Closes the rod end of a 63 mm air cylinder, guides the rod and brakes the piston on trapped air. Depths run from the mounting face toward the barrel.
- Barrel: end at 33.5, bore 63 H9, O-ring 59 x 2. Switch slots on three sides, 15.7 either side of centre, floors 32.3 from the axis; switches enter over the cap.
- Four screws on a 56.5 square: heads 11.5 x 25, M8 shanks, 6.2 kN each.
- Piston: 53 bumper stops at 37.5, 54 hub at 40.5; its 28 boss reaches 8.5.
- Rod: 20, full size from -28 when retracted. Bush 20 x 28 x 20; seal 20 x 30 x 10.7 with a 32 snap bead; cushion seal 28 x 36 x 7.
- Needle: 7.9 head, M5 x 0.5, cone for a 3 seat 16.6 below its top; stop washer for a 10 bore.
- Customer: 45 d11 boss, G3/8 port.
- 16 bar peak; section within 85 x 85; 10,000 a year.

This much shape at 10,000 a year suits die casting in A380, with seats and threads machined afterwards and paint on the rest.

Four pockets core the mounting face, leaving ribs 2 mm thick at the crest. On the slotted sides the cap is sunk to 31.6 mm, below the slot floors, and lugs leave 6.7 mm lanes for the switches.

The spigot is 62.9 mm across and 10 mm long. A 55 x 6 mm dish keeps it from being a thick lump and receives hub and bumper.

The nose ends at -27, so the seal always bears on the rod's full diameter. The bush is pressed in from inside against a shoulder at -14, with over 7 mm of wall round it. The rod seal snaps in from the tip.

The port opens into the pocket behind the cushion seal. A 2.5 mm bypass leads from the barrel to the needle, whose 3 mm outlet meets the same pocket. Port and needle sit side by side on one pad, since in line their mouths would take 27 of the cap's 33.5 mm.

The model, in CadQuery:

```python
"""Front cap. The letters E, TG, B and EE are ISO 15552's."""

from math import cos, radians, sin, tan
import cadquery as cq

BORE = 63
SIDE = 75  # E
SCREW_PITCH = 56.5  # TG
PILOT_D = 44.85  # B, 45 d11
PORT_D, PORT_PITCH, PORT_DRILL = 16.66, 1.337, 15.25  # EE, G3/8 to ISO 228
PORT_FULL_L = 12
TAP_LEAD = 2.5  # pitches that a blind thread is tapped beyond its full length
HALF, CORNER = SIDE / 2, SCREW_PITCH / 2
CORNER_R = HALF - CORNER
CORNERS = [(CORNER, CORNER), (-CORNER, CORNER), (-CORNER, -CORNER), (CORNER, -CORNER)]
CAP_L = 33.5
DRAFT, POCKET_DRAFT, PIN_DRAFT = 1, 1.8, 3
FACE_CORNER_R = CORNER_R - CAP_L * tan(radians(DRAFT))
EDGE_R, COUNTERSINK = 0.5, 0.3
WAIST, WAIST_R = 31.6, 2  # the sunk faces between the corner bosses
SLOT_SIDES = (0, 90, 270)  # far side, top and underside
SLOT_AT, LUG_GAP = 15.7, 6.7
LUG_FOOT, LUG_CREST, LUG_END, CREST_R = 19, 23.8, 26.5, 2
PAD_TOP, PAD_FROM, PAD_HALF, PAD_R, PAD_SLOPE, PAD_EDGE_R = 38.5, 6.2, 26.6, 4, 25, 0.8
HUB_D, RIB_W, RIB_SUNK = 46, 1.8, 3
POCKET_TO, POCKET_DEPTH, POCKET_R, FLOOR_R = 28.5, 30.5, 1.8, 0.7  # they core the cap from outside
PORT_POCKET_TO, PORT_POCKET_DEPTH, PORT_POCKET_DRAFT, PORT_BOSS_D = 33.5, 17, 2.2, 22
FLOOR_PINS, FLOOR_PIN_D, FLOOR_PIN_DEPTH = [(-29.8, -2.5), (-23, -16.4)], 3.8, 10  # y, z: they core that pocket's floor on both sides of the needle
NOSE_L, PILOT_L, NOSE_CONE_L, NOSE_D, NOSE_TIP_D = 27, 13, 3, 38, 37
SPIGOT_D, SPIGOT_L = 62.9, 10
CAP_GROOVE_D = 59.8
CAP_GROOVE_W = 2.7
CAP_GROOVE_AT = CAP_L + 4
CAP_FACE = CAP_L + SPIGOT_L
DISH_D, DISH_DEPTH = 55, 6  # thins the spigot; bumper and piston hub fill it at the stroke's end
STOP_FACE = CAP_FACE - DISH_DEPTH
WELL_FLOOR, WELL_D, WELL_DRAFT, WELL_MOUTH_D = 7, 30.2, 1.5, 32.2  # the cushion pocket
CUSHION_GROOVE_D, CUSHION_GROOVE_W, CUSHION_LIP = 36, 7, 2  # for a cushion seal 28 x 36 x 7
CUSHION_GROOVE_AT = STOP_FACE - CUSHION_LIP - CUSHION_GROOVE_W
BYPASS_D, BYPASS_Y = 2.5, -19.6  # to the room between the needle's thread and its seat
KIDNEY_R, KIDNEY_W, KIDNEY_SPAN, KIDNEY_DEPTH = 23.2, 6.4, 75, 7.5  # the bypass's mouth, 1.6 cm3 with its pin; no other coring opens to the cushion
SEAL_SEAT_D = 30
SEAL_SEAT_L = 11
BEAD_D, BEAD_W, BEAD_AT = 32, 2, 2.5  # its snap groove
LAND_D = 21.5
BUSH_D = 28
BUSH_AT = -14
PORT_X, PORT_Z = 18.5, 10.5
PORT_THREAD_L = round(PORT_FULL_L + TAP_LEAD * PORT_PITCH, 1)
PORT_DEPTH, PASSAGE_D, PASSAGE_DEPTH = 17.5, 9, 33
NEEDLE_X, NEEDLE_Z = 23.7, -10
RETAINER_SEAT_D, RETAINER_SEAT_DEPTH = 10, 3.4
NEEDLE_BORE, NEEDLE_BORE_DEPTH = 8, 10.2  # 1.3 stays under the shut needle's head, for a seat that beds in
NEEDLE_THREAD, NEEDLE_PITCH, NEEDLE_TAP_DEPTH = 5, 0.5, 18.6
SEAT_D, SEAT_DEPTH, SEAT_HOLE_DEPTH = 3, 21.5, 31
CORE_PINS = [(-30.8, -18, 5.2, 21), (-33.2, -10.5, 3.5, 30), (-34.6, 1.5, 3.5, 27), (-33.8, 8, 3.5, 29.5), (-29.7, 19.5, 5.2, 27),
             (-KIDNEY_R, -1.5, 4.6, 23)]  # y, z, d, floor; the last stands in the bypass's mouth
LUG_CORE_AT, LUG_CORE_L, LUG_CORE_W, LUG_CORE_FLOOR = 34.2, 21, 3, 26.5
SCREW_CLEAR = 8.4
HEAD_SUNK = 0.3
COUNTERBORE_D = 12.2
HEAD_L = 25
HEAD_SEAT = HEAD_SUNK + HEAD_L


def slope(degrees):
    return tan(radians(degrees))


def point_length(d):
    """Of a 140 degree drill."""
    return d / 2 * slope(20)


def well_d(x):
    return WELL_D + 2 * (x - WELL_FLOOR) * slope(WELL_DRAFT)


SPIGOT = [(CAP_FACE, SPIGOT_D - 1.2), (CAP_FACE - 1.2, SPIGOT_D), (CAP_L, SPIGOT_D)]
WELL_MOUTH = [(CAP_FACE, DISH_D + 1), (CAP_FACE - 0.5, DISH_D), (STOP_FACE, DISH_D),
              (STOP_FACE, WELL_MOUTH_D + 1), (STOP_FACE - 0.5, WELL_MOUTH_D), (CUSHION_GROOVE_AT + 1, WELL_MOUTH_D)]
BUSH_SEAT = [(WELL_FLOOR + 0.5, BUSH_D + 0.8), (WELL_FLOOR - 1, BUSH_D), (BUSH_AT, BUSH_D), (BUSH_AT, LAND_D), (SEAL_SEAT_L - NOSE_L - 1, LAND_D)]
SEAL_SEAT = [(-NOSE_L, SEAL_SEAT_D + 0.8), (0.8 - NOSE_L, SEAL_SEAT_D), (SEAL_SEAT_L - NOSE_L, SEAL_SEAT_D)]


def ring(outline, plane="XY"):
    """Turned about the plane's x axis, from positions and diameters."""
    return (cq.Workplane(plane).polyline([(x, d / 2) for x, d in outline]).close()
            .revolve(360, (0, 0, 0), (1, 0, 0)))


def full(outline, plane="XY"):
    """The same, filled to the axis."""
    return ring([(outline[0][0], 0), *outline, (outline[-1][0], 0)], plane)


def band(start, width, inner, outer):
    return ring([(start, inner), (start + width, inner), (start + width, outer), (start, outer)])


def drilled(outline, plane="XY"):
    """A stepped hole that ends in the drill's point."""
    end, d = outline[-1]
    way = 1 if end > outline[0][0] else -1
    return ring([(outline[0][0], 0), *outline, (end + way * point_length(d), 0)], plane)


def across(x):
    return cq.Workplane("YZ", origin=(x, 0, 0))


def facing_out(x):
    """Its x axis is the cap's y, its y axis points along -z."""
    return cq.Workplane(cq.Plane(origin=(x, 0, 0), xDir=(0, 1, 0), normal=(-1, 0, 0)))


def into_pad(x, z):
    """Its x axis points into the cap from the port pad."""
    return cq.Plane(origin=(x, -PAD_TOP, z), xDir=(0, 1, 0), normal=(0, 0, 1))


def sharp_corners(sketch):
    """Selects the vertices at which two edges meet at an angle."""
    ends = [(edge.positionAt(t), edge.tangentAt(t)) for edge in sketch.reset().edges().vals() for t in (0, 1)]

    def bent(vertex):
        a, b = [way for at, way in ends if (at - vertex.Center()).Length < 1e-4]
        return abs(a.dot(b)) < 0.999
    return sketch.reset().vertices().filter(bent)


def cap_lugs():
    """The three ramped lugs on a cap's far side; switches slide in between them."""
    inner, outer, root = SLOT_AT - LUG_GAP / 2, SLOT_AT + LUG_GAP / 2, WAIST - 1.5
    lugs = facing_out(CAP_L).polyline([(root, -inner), (HALF, -inner), (HALF, inner), (root, inner)]).close()
    for s in (1, -1):
        side = [(root, s * outer), (HALF, s * outer), (HALF, s * LUG_END), (HALF - 1.5, s * CORNER), (root, s * CORNER)]
        lugs = lugs.polyline(side[::s]).close()
    lugs = lugs.extrude(CAP_L - LUG_FOOT + 2, taper=DRAFT)
    run, rise = LUG_CREST - LUG_FOOT, HALF - WAIST
    ramp = (cq.Workplane("XY")
            .polyline([(LUG_FOOT - run, WAIST - rise), (LUG_CREST + run, HALF + rise), (LUG_FOOT - run, HALF + rise)]).close()
            .extrude(HALF, both=True))
    crests = cq.selectors.BoxSelector((LUG_CREST - 1, HALF - 0.3, -HALF), (LUG_CREST, HALF, HALF))
    return lugs.cut(ramp).edges(crests).fillet(CREST_R)


def cored(mouths, depth, taper):
    """Drafted rooms with round floors."""
    floors = cq.selectors.DirectionMinMaxSelector(mouths.plane.zDir)
    return mouths.extrude(depth, taper=taper).faces(floors).edges().fillet(FLOOR_R)


def over_ribs():
    """The room in front of the four ribs, which stop short of the mounting face."""
    room = across(0).rect(2 * (POCKET_TO - POCKET_R), 2 * (POCKET_TO - POCKET_R)).extrude(RIB_SUNK)
    for places, radius in (([(0, 0)], HUB_D / 2), (CORNERS, FACE_CORNER_R)):
        for y, z in places:
            room = room.cut(cq.Workplane(obj=cq.Solid.makeCone(
                radius + 0.05, radius + 0.3, RIB_SUNK, cq.Vector(0, y, z), cq.Vector(1, 0, 0))))
    return room


def cap_pockets():
    """The four rooms in a mounting face, between hub, ribs and corner bosses."""
    mouths = (
        cq.Sketch()
        .push([((POCKET_TO - PORT_POCKET_TO) / 2, 0)]).rect(PORT_POCKET_TO + POCKET_TO, 2 * POCKET_TO).reset()
        .circle(HUB_D / 2, mode="s")
        .push(CORNERS).circle(FACE_CORNER_R, mode="s").reset()
        .rect(2 * SIDE, RIB_W, 45, mode="s")
        .rect(2 * SIDE, RIB_W, -45, mode="s")
        .clean()
    )
    mouths = sharp_corners(mouths).fillet(POCKET_R).reset()
    face = across(0)
    over_port, *others = sorted((mouth.moved(face.plane.location) for mouth in mouths.faces().vals()),
                                key=lambda mouth: mouth.Center().y)
    pockets = cored(across(0).newObject([over_port]), PORT_POCKET_DEPTH, PORT_POCKET_DRAFT)
    # the wall round the port rises into the pocket on its side
    port_boss = (cq.Workplane("XZ").center(PORT_X, PORT_Z + PORT_BOSS_D / 2)
                 .slot2D(2 * PORT_BOSS_D, PORT_BOSS_D, 90).extrude(HALF))
    pins = across(PORT_POCKET_DEPTH - 1).pushPoints(FLOOR_PINS).circle(FLOOR_PIN_D / 2)
    return (
        pockets.cut(port_boss)
        .union(cored(across(0).newObject(others), POCKET_DEPTH, POCKET_DRAFT))
        .union(cored(pins, FLOOR_PIN_DEPTH + 1, PIN_DRAFT))
        .union(over_ribs())
    )


def port_pad():
    height = PAD_TOP - HALF + 1
    grow = height * slope(PAD_SLOPE)
    narrow, wide = [PAD_HALF + grow + (x - CAP_L) * slope(DRAFT) for x in (PAD_FROM, CAP_L + 3)]
    outline = (
        cq.Sketch()
        .polygon([(PAD_FROM - grow, -narrow), (CAP_L + 3, -wide), (CAP_L + 3, wide), (PAD_FROM - grow, narrow),
                  (PAD_FROM - grow, -narrow)])
        .vertices("<X").fillet(PAD_R + grow)
    )
    return (
        cq.Workplane("XZ", origin=(0, height - PAD_TOP, 0))
        .placeSketch(outline).extrude(height, taper=PAD_SLOPE)
        .faces("<Y").edges("not >X").fillet(PAD_EDGE_R)
        .cut(across(CAP_L).rect(2 * SIDE, 2 * SIDE).extrude(SIDE))
    )


def cap_body():
    """The cast outside and its pockets, with the mounting face at x = 0."""
    outline = (
        cq.Sketch()
        .rect(SCREW_PITCH, 2 * WAIST)
        .rect(2 * WAIST, SCREW_PITCH)
        .push([(-HALF / 2, 0)]).rect(HALF, SCREW_PITCH).reset()
        .push(CORNERS).circle(CORNER_R).reset()
        .clean()
    )
    outline = sharp_corners(outline).fillet(WAIST_R).reset()
    body = (facing_out(CAP_L).placeSketch(outline).extrude(CAP_L, taper=DRAFT)
            .faces("<X").edges().fillet(EDGE_R))
    lugs = cap_lugs()
    for turn in SLOT_SIDES:
        body = body.union(lugs.rotate((0, 0, 0), (1, 0, 0), turn))
    return body.union(port_pad()).cut(cap_pockets())


def kidney():
    """The bypass's mouth, drafted from its opening to its round floor."""
    depth = KIDNEY_DEPTH + 1
    half_span = radians(KIDNEY_SPAN / 2)
    x, y = -cos(half_span), sin(half_span)
    room = facing_out(STOP_FACE + 1)
    for sunk in (0, depth):
        half_w = KIDNEY_W / 2 - sunk * slope(PIN_DRAFT)
        inner, outer = KIDNEY_R - half_w, KIDNEY_R + half_w
        room = (
            room.workplane(offset=sunk)
            .moveTo(outer * x, outer * y)
            .threePointArc((-outer, 0), (outer * x, -outer * y))
            .tangentArcPoint((inner * x, -inner * y), relative=False)
            .threePointArc((-inner, 0), (inner * x, inner * y))
            .tangentArcPoint((outer * x, outer * y), relative=False)
            .close()
        )
    return room.loft(ruled=True).faces("<X").edges().fillet(FLOOR_R)


def cap_cores():
    """The rooms that the die forms from the barrel's side: the cushion pocket, the bypass's mouth, and coring outside the O-ring."""
    cores = full([(WELL_FLOOR, WELL_D), (CAP_FACE + 1, well_d(CAP_FACE + 1))]).faces("<X").edges().fillet(0.5)
    cores = cores.union(kidney())
    for y, z, d, floor in CORE_PINS:
        pin = facing_out(CAP_L + 1).center(y, -z).circle(d / 2)
        cores = cores.union(cored(pin, CAP_L + 1 - floor, PIN_DRAFT))
    in_lugs = cored(facing_out(CAP_L + 1).center(LUG_CORE_AT, 0).slot2D(LUG_CORE_L, LUG_CORE_W, 90),
                    CAP_L + 1 - LUG_CORE_FLOOR, PIN_DRAFT)
    for turn in SLOT_SIDES:
        cores = cores.union(in_lugs.rotate((0, 0, 0), (1, 0, 0), turn))
    return cores


def cap_machined():
    """The body with its spigot, cores and cuts: all but the nose and its bores."""
    cap = (
        cap_body()
        .union(full(SPIGOT))
        .cut(cap_cores())
        .cut(band(CAP_GROOVE_AT, CAP_GROOVE_W, CAP_GROOVE_D, BORE))
        .cut(full(WELL_MOUTH))
        .cut(band(CUSHION_GROOVE_AT, CUSHION_GROOVE_W, 0, CUSHION_GROOVE_D))
    )
    # screw holes
    cap = (
        cap.copyWorkplane(facing_out(0))
        .pushPoints(CORNERS).cskHole(COUNTERBORE_D, COUNTERBORE_D + 2 * COUNTERSINK, 90, HEAD_SEAT)
        .pushPoints(CORNERS).hole(SCREW_CLEAR, CAP_FACE)
    )
    # G3/8 port and its passage to the cushion pocket
    port = drilled([(0, PORT_D + 0.4), (0.2, PORT_D), (PORT_THREAD_L, PORT_D), (PORT_THREAD_L, PORT_DRILL), (PORT_DEPTH, PORT_DRILL),
                    (PORT_DEPTH + point_length(PORT_DRILL - PASSAGE_D), PASSAGE_D), (PASSAGE_DEPTH, PASSAGE_D)],
                   into_pad(PORT_X, PORT_Z))
    # retainer's seat, needle's bore, thread and seat
    core = NEEDLE_THREAD - NEEDLE_PITCH
    needle = drilled([(0, RETAINER_SEAT_D + 0.4), (0.2, RETAINER_SEAT_D), (RETAINER_SEAT_DEPTH, RETAINER_SEAT_D),
                      (RETAINER_SEAT_DEPTH, NEEDLE_BORE + 0.7), (RETAINER_SEAT_DEPTH + 0.6, NEEDLE_BORE), (NEEDLE_BORE_DEPTH, NEEDLE_BORE),
                      (NEEDLE_BORE_DEPTH, NEEDLE_THREAD), (NEEDLE_TAP_DEPTH, NEEDLE_THREAD), (NEEDLE_TAP_DEPTH, core),
                      (SEAT_DEPTH, core), (SEAT_DEPTH, SEAT_D), (SEAT_HOLE_DEPTH, SEAT_D)],
                     into_pad(NEEDLE_X, NEEDLE_Z))
    # bypass from the barrel to the room round the needle
    bypass = drilled([(CAP_FACE, BYPASS_D), (NEEDLE_X, BYPASS_D)],
                     cq.Plane(origin=(0, BYPASS_Y, NEEDLE_Z), xDir=(1, 0, 0), normal=(0, 0, 1)))
    return cap.cut(port).cut(needle).cut(bypass)


nose = (
    full([(-NOSE_L, NOSE_TIP_D), (-PILOT_L - NOSE_CONE_L, NOSE_D), (-PILOT_L, PILOT_D), (0, PILOT_D)])
    .faces("<X").edges().fillet(0.8)
)

result = (
    cap_machined()
    .union(nose)
    .cut(full(SEAL_SEAT))
    .cut(band(BEAD_AT - NOSE_L, BEAD_W, 0, BEAD_D))
    .cut(full(BUSH_SEAT))
)
```
